The lower shell of a small quadcopter houses the battery and keeps rain off the electronics. Datum: rotor centre, x forward, y left, z up from the shell's underside, in mm.
- Frame above: underside z = 31.5 where the arms pivot (x = 20.5 to 62 each way). Between the arms and at the nose, close up to the canopy rim, z = 47.7. Frame tabs at x = 64 to 85.5, underside z = 40.4; ahead of x = 79 they stand outside the shell.
- Screws from above at (-21.5 and 43, ±22); a lamp plate hangs 2.5 below at the same points.
- Battery tray, 200 g loaded, slides in from the rear: underside z = 1.9, width 38.3, narrowing from x = 58.7 to its front at x = 69, sprung hooks to y = ±24.5 at x = -29.4.
- Lamp lead with its plug, 8.75 x 3.7, passes at (-5, 22.4).
- Driver access to (78, ±6); switch lever on the right at x = 9.6, z = 42.
- Leg flanges at y = ±27.3.
- Cooling air needed. 2,000 a year.

PC-ABS, injection moulded with 1.4 mm walls. The sides lean 1.2° for release and are 26.9 mm from the middle beside the leg flanges, 0.4 mm clear of them.

Air enters through eight slanted slots in a panel on each side. They face sideways, so each side needs a slide in the mould. The wall steps inward behind the recessed panel to keep its thickness.

Two rails carry the tray, with 5 mm ramps at the mouth, and ribs at 19.3 mm guide it with 0.15 mm of play a side. Catches on the side walls hold its hooks.

Four columns take tapping screws from both ends: the frame's from above, the lamp's from below. Their feet stand 2.5 mm below the floor and set the lamp's air gap. Seven 3 mm drains let water out, and kerbs guard the lamp lead's hole. Two holes, 4.5 mm at their narrowest, pass the driver to the canopy screws.

The model, in build123d:

```python
"""Hull. Its underside lies at z = 19 here, so every z is 19 more than in the brief."""

import functools
import math
from build123d import *

DRAFT = 1  # degrees, on the columns' feet
FLOOR_Z = 50.5
WAIST_X = 20.5
TUB_X = 62
FRONT_TAB_Z = 59.4
CANOPY_SCREWS = [(78, 6), (78, -6), (-68, 9), (-68, -9)]
HULL_SCREWS = [(x, y) for x in (-21.5, 43) for y in (-22, 22)]
TAPPING_PILOT = 1.8
RIM_Z = 66.7
HULL_Z, HULL_HALF, HULL_WALL, HULL_DRAFT = 19, 26.2, 1.4, 1.2
HULL_BOW_X = 44
HULL_ROWS = [(HULL_Z, (56, 24.8), (64, 21.6), (70, 17), (74, 12)), (47, (60, 25.2), (70, 22.2), (79, 17.8), (86, 13)), (RIM_Z, (60, 25.8), (71, 22.8), (81, 18.2), (88.5, 14))]
HULL_TOP, HULL_NOTCH_Z, HULL_NOSE_X = RIM_Z - 0.2, FRONT_TAB_Z - 0.2, 81
MOUTH = [(-33.4, HULL_Z + HULL_WALL), (-44, FLOOR_Z)]  # the slanted rear edge
VENT = [(-13.5, 26.8), (34, 26.8), (27.5, 43.4), (-19.5, 43.4)]
VENT_RADII, VENT_RECESS = (3, 1.5, 6, 6), 0.4
SLOTS, SLOT_PITCH, SLOT_W, SLOT_L, SLOT_LEAN, SLOT_MID = 8, 5.7, 2.7, 14.6, 17, (7, 35.1)
SWITCH_X, SWITCH_NOTCH = 9.6, (7, 60)  # the opening for the switch lever in the right wall: its width and its sill
COLUMN_D, RAIL_Y, RAIL_W, RAIL_RAMP = 4.6, 14.5, 1.4, 5
GUIDE_Y, GUIDE_T, GUIDE_H = 19.3, 1.4, 5  # ribs that lead the tray, with 0.15 of play a side
CATCH_X, CATCH_L, CATCH_Y = -29.6, 1.8, 23.8
LEAD_X, LEAD_Y, LEAD_HOLE = -5, 22.4, (10, 4)  # the way of the lamp lead, which passes its plug
DRAINS, DRAIN_D = [(66, 0), *((x, sy * LEAD_Y) for x in (-15, 10, 35) for sy in (-1, 1))], 3
ACCESS_D = 5  # the driver's way to the front canopy screws
HEAT_GAP = 2.5
PACK, PACK_X = (105, 36, 26), -48
PACK_FRONT = PACK_X + PACK[0]
TRAY_Z = 20.9
LATCH_H = 15


def slope(angle):
    return math.tan(math.radians(angle))


def outline(points, plane=Plane.XY):
    face = Face(Wire.make_polygon(points))
    return plane * (face if face.normal_at().Z > 0 else Face(Wire.make_polygon(points[::-1])))


def across(points, reach=200):
    """A side view (x, z) drawn right through the product."""
    return Solid.extrude(outline(points, Plane.XZ.offset(reach)), (0, 2 * reach, 0))


def peg(d, z0, z1, at=(0, 0), draft=0.5):
    """A moulded boss or core pin, d across at z0, which narrows toward z1."""
    return Solid.make_cone(d / 2, d / 2 - abs(z1 - z0) * slope(draft), abs(z1 - z0), Plane((*at, z0), z_dir=(0, 0, z1 - z0)))


def wall(x0, x1, y0, y1, z0, z1):
    """A moulded rib that stands on z0, with its draft."""
    with BuildPart() as rib:
        extrude(outline([(x0, y0), (x1, y0), (x1, y1), (x0, y1)], Plane.XY.offset(z0)), z1 - z0, taper=0.5)
    return rib.part


def hull_half(z):
    return HULL_HALF + (z - HULL_Z) * slope(HULL_DRAFT)


@functools.cache
def hull_body(inset=0.0):
    """The hull as a full body, open toward the rear, or what lies inset from its outer face."""
    levels = []
    for k, (z, *bow) in enumerate(HULL_ROWS):
        z += inset * (1, 0.3, 1)[k]
        half, rear = hull_half(z) - inset, MOUTH[1][0] - 3 - inset
        left = [(HULL_BOW_X, half, z), *((x - inset * f, y - inset * g, z) for (x, y), f, g in zip(bow, (0.2, 0.4, 0.6, 1), (1, 0.95, 0.85, 0.6)))]
        right = [(x, -y, z) for x, y, _ in left]
        way = Vector(left[-1]) - Vector(left[-2])
        levels.append(Wire([Edge.make_line((rear, half, z), left[0]), Edge.make_spline(left, [(1, 0, 0), way.normalized()]), Edge.make_line(left[-1], right[-1]),
                            Edge.make_spline(right[::-1], [Vector(-way.X, way.Y).normalized(), (-1, 0, 0)]), Edge.make_line(right[0], (rear, -half, z)), Edge.make_line((rear, -half, z), (rear, half, z))]))
    return Solid.make_loft(levels, ruled=True)


def hull_rim():
    """The rim in side view: under the chassis lugs, up to the canopy between the arms and at the nose."""
    panel, bow = WAIST_X - 0.5, TUB_X - 0.2
    return [MOUTH[1], (-panel, FLOOR_Z), (-panel + 1, HULL_TOP), (panel - 1, HULL_TOP), (panel, FLOOR_Z), (bow, FLOOR_Z), (bow + 0.6, HULL_NOTCH_Z),
            (HULL_NOSE_X, HULL_NOTCH_Z), (HULL_NOSE_X + 0.5, HULL_TOP), (150, HULL_TOP)]


def vent(sy, reach=2):
    """The recessed panel and its slanted slots, as the room that they take from one side of the hull."""
    def side(depth):
        return Plane((0, sy * (hull_half(0) - depth), 0), x_dir=(1, 0, 0), z_dir=(0, -1, sy * slope(HULL_DRAFT)))

    with BuildSketch() as panel:
        add(outline(VENT))
        for corner, r in zip(VENT, VENT_RADII):
            fillet(panel.vertices().sort_by_distance((*corner, 0))[0], r)
    with BuildSketch() as slots:
        with Locations(SLOT_MID):
            with GridLocations(SLOT_PITCH, 0, SLOTS, 1):
                SlotOverall(SLOT_L, SLOT_W, rotation=90 + SLOT_LEAN)
        add(offset(panel.sketch, -0.7, mode=Mode.PRIVATE), mode=Mode.INTERSECT)
    with BuildPart() as room:
        extrude(side(VENT_RECESS) * panel.sketch, reach, dir=(0, sy, 0))
        extrude(side(HULL_WALL + VENT_RECESS + 0.2) * slots.sketch, HULL_WALL + VENT_RECESS, dir=(0, sy, 0))
    return room.part


def access_holes():
    return [peg(ACCESS_D, FLOOR_Z, HULL_Z, at) for at in CANOPY_SCREWS[:2]]


def switch_notch():
    with BuildPart() as notch:
        with BuildSketch(Plane.XY.offset(SWITCH_NOTCH[1])):
            with Locations((SWITCH_X, -HULL_HALF)):
                Rectangle(SWITCH_NOTCH[0], 6)
        extrude(amount=RIM_Z - SWITCH_NOTCH[1], taper=-3)
    return notch.part


floor = HULL_Z + HULL_WALL
with BuildPart() as hull:
    add(hull_body())
    add(hull_body(HULL_WALL), mode=Mode.SUBTRACT)
    add(across([(MOUTH[0][0], HULL_Z - 1), MOUTH[0], *hull_rim(), (150, HULL_Z - 1)]), mode=Mode.INTERSECT)
    for sy in (-1, 1):
        top = VENT[-1][1] + 1.5  # the wall steps in behind the panel
        backing = [(sy * (hull_half(z) - HULL_WALL - step), z) for z, step in ((floor - 0.5, -0.5), (floor - 0.5, VENT_RECESS), (top, VENT_RECESS), (top + 2, -0.5))]
        extrude(outline(backing, Plane.YZ.offset(HULL_SCREWS[0][0])), HULL_SCREWS[-1][0] - HULL_SCREWS[0][0], dir=(1, 0, 0))
        add(vent(sy), mode=Mode.SUBTRACT)
        # rails under the tray, ribs beside it and catches for its latches
        start = MOUTH[0][0]
        rail = [(start, floor - 0.3), (start, floor), (start + RAIL_RAMP, TRAY_Z), (PACK_FRONT, TRAY_Z), (PACK_FRONT, floor - 0.3)]
        extrude(outline(rail, Plane.XZ.offset(-sy * RAIL_Y)), RAIL_W, dir=(0, sy, 0))
        add(wall(HULL_SCREWS[0][0], PACK_FRONT, sy * GUIDE_Y, sy * (GUIDE_Y + GUIDE_T), floor, floor + GUIDE_H))
        side = HULL_HALF - 0.2
        extrude(outline([(CATCH_X, sy * CATCH_Y), (CATCH_X, sy * side), (CATCH_X - CATCH_L - 1.5, sy * side), (CATCH_X - CATCH_L + 0.8, sy * CATCH_Y)], Plane.XY.offset(floor)), LATCH_H + 2, taper=0.5)
    for x in (LEAD_X - LEAD_HOLE[0] / 2 - GUIDE_T - 0.2, LEAD_X + LEAD_HOLE[0] / 2 + 0.2):  # kerbs keep water from the lamp lead
        add(wall(x, x + GUIDE_T, GUIDE_Y + GUIDE_T / 2, HULL_HALF - 0.8, floor, floor + GUIDE_H - 0.5))
    for x, y in HULL_SCREWS:
        add([peg(COLUMN_D, FLOOR_Z, floor, (x, y), -0.5), peg(COLUMN_D + 0.4, HULL_Z, HULL_Z - HEAT_GAP, (x, y), DRAFT)])
        add(wall(x - GUIDE_T, x + GUIDE_T, y, math.copysign(HULL_HALF - 0.2, y), floor, FLOOR_Z))
        middle = (FLOOR_Z + HULL_Z - HEAT_GAP) / 2
        add([peg(TAPPING_PILOT + 0.05, FLOOR_Z, middle + 0.6, (x, y)), peg(TAPPING_PILOT + 0.05, HULL_Z - HEAT_GAP, middle - 0.6, (x, y))], mode=Mode.SUBTRACT)
    with BuildSketch(Plane.XY.offset(HULL_Z)):
        with Locations((LEAD_X, LEAD_Y)):
            RectangleRounded(*LEAD_HOLE, 0.6)
        with Locations(*DRAINS):
            Circle(DRAIN_D / 2)
    extrude(amount=HULL_WALL + GUIDE_H, mode=Mode.SUBTRACT)
    add([*access_holes(), switch_notch()], mode=Mode.SUBTRACT)

result = hull.part
```
